Between a cycloidal reducer and its servo motor on a robot's shoulder goes an adapter that centres the motor, closes the grease space and allows the grease to be changed; 300 are needed a year. Measured from the reducer's 325 mm joint face, the reducer has a 284 mm pilot standing 8 mm out with an O-ring of 262 x 3 in its end, sixteen M12 screws on a 304 mm circle that pass through the adapter and the reducer's rim and hold both to the robot, a turning carrier of 245 mm that reaches 6 mm out, its screw heads within 224 mm that reach 9 mm, and gears within 215 mm that reach 19 mm. The motor weighs 17 kg and has a 130 mm square flange, a 110 mm pilot 5 mm long and four M8 screws on 145 mm, and its 40 mm input sleeve turns at up to 3,000 rpm through the adapter.

Apart from the clamp of the M12 screws the loads are small, a 17 kg motor and its own torque, so aluminium 6061-T6 does, given washers under those screws, and keeps the piece near 4.5 kg. It starts as a plasma-cut disc and is milled in two set-ups, as it is too large for our lathe.

From the reducer's side the cavities step inward. A 284 bore, 8.2 deep, takes the pilot, and its floor presses the O-ring. A 236 chamber, 21 deep, clears the gears by 2 mm. A 62 bore beyond it holds a 40 x 62 x 7 lip seal for the input sleeve.

The rim is 28 thick under the M12 heads. It bears the clamp that holds the reducer to the robot, about 42 kN a screw in class 8.8. A bare 18 mm head over a 13.5 hole has only 111 mm² to press on, which makes 377 MPa where the aluminium yields at 276, so the heads would sink in and the screws slacken. So each screw has a hardened steel washer 13 x 20 x 2, which brings this down to 246 MPa, and is tightened to no more than 42 kN. The washers reach 162 mm from the axis, so the rim's outer edge has a chamfer of only 0.5 mm, which leaves it flat that far. The robot's designer is asked to add the sixteen washers to the M12 x 80 screws, which then pass through 2 mm of washer, this rim and the reducer's 30 mm one, and still have 20 mm of thread in the robot. A 200 mm boss rises to 46, which gives depth for the seal, the motor's pilot and M8 threads 19 deep. Those threads end 6 mm short of the chamber, so no grease leaks along them. Two M10 plug holes, opposite each other, let grease in and out.

CAD program (OpenSCAD, mm):

```openscad
// Motor flange.

$fn = 96;
eps = 0.01;

LEAD = 1;  // lead-in chamfer of seats and spigots
CLEAR_12 = 13.5;  // clearance hole of an M12 screw
INPUT_SEAL = [40, 62, 7];
CASE_D = 325;
CASE_PILOT_D = 284;
CASE_PILOT = 8;
FLANGE_SCREWS = circle_of(16, 304);
FLANGE_T = 28;
FLANGE_BOSS_D = 200;
FLANGE_H = 46;
FLANGE_ROOM_D = 236;
FLANGE_ROOM = 21;
FLANGE_SEAL_Z = 26;
FLANGE_PLUGS = circle_of(2, 222, 90);

// 130 servo flange
BIG_PILOT = 110;
BIG_SPIGOT = 5;
BIG_CIRCLE = 145;
BIG_SCREW = 8;
MOTOR_TAP = 19;

recess = FLANGE_H - BIG_SPIGOT - 1;

function polar(length, angle) = length * [cos(angle), sin(angle)];

function circle_of(count, d, first = 0) =
    [for (k = [0 : count - 1]) polar(d / 2, first + 360 * k / count)];

function spot(p) = [p[0] / 2, p[1]];

function toward(a, b, distance) = a + (b - a) / norm(b - a) * distance;

// The half section of a round piece, through corners [diameter, z] or [diameter, z, chamfer].
module half_section(points) {
    n = len(points);
    polygon([
        for (k = [0 : n - 1])
            let (p = points[k], neighbours = [points[(k + n - 1) % n], points[(k + 1) % n]])
                each len(p) > 2
                    ? [for (other = neighbours) toward(spot(p), spot(other), p[2])]
                    : [spot(p)]
    ]);
}

module drill(points, d, z0, z1) {
    for (p = points)
        translate([p[0], p[1], z0])
            cylinder(d = d, h = z1 - z0);
}

module flange() {
    difference() {
        rotate_extrude($fn = 360)
            half_section([
                [CASE_PILOT_D, 0, LEAD],
                [CASE_D, 0],
                [CASE_D, FLANGE_T, 0.5],
                [FLANGE_BOSS_D, FLANGE_T],
                [FLANGE_BOSS_D, FLANGE_H, 3],
                [BIG_PILOT, FLANGE_H, LEAD],
                [BIG_PILOT, recess],
                [INPUT_SEAL[1], recess, LEAD],
                [INPUT_SEAL[1], FLANGE_SEAL_Z],
                [INPUT_SEAL[0] + 6, FLANGE_SEAL_Z],
                [INPUT_SEAL[0] + 6, FLANGE_ROOM],
                [FLANGE_ROOM_D, FLANGE_ROOM],
                [FLANGE_ROOM_D, CASE_PILOT + 0.2],
                [CASE_PILOT_D, CASE_PILOT + 0.2]
            ]);
        drill(FLANGE_SCREWS, CLEAR_12, -eps, FLANGE_T + eps);  // each head on a hardened washer 13 x 20 x 2, which the small outer chamfer leaves room for; 42 kN at most
        drill(circle_of(4, BIG_CIRCLE, 45), BIG_SCREW, FLANGE_H - MOTOR_TAP, FLANGE_H + eps);
        drill(FLANGE_PLUGS, 10, FLANGE_ROOM - eps, FLANGE_T + eps);  // grease inlet and outlet
    }
}

flange();
```
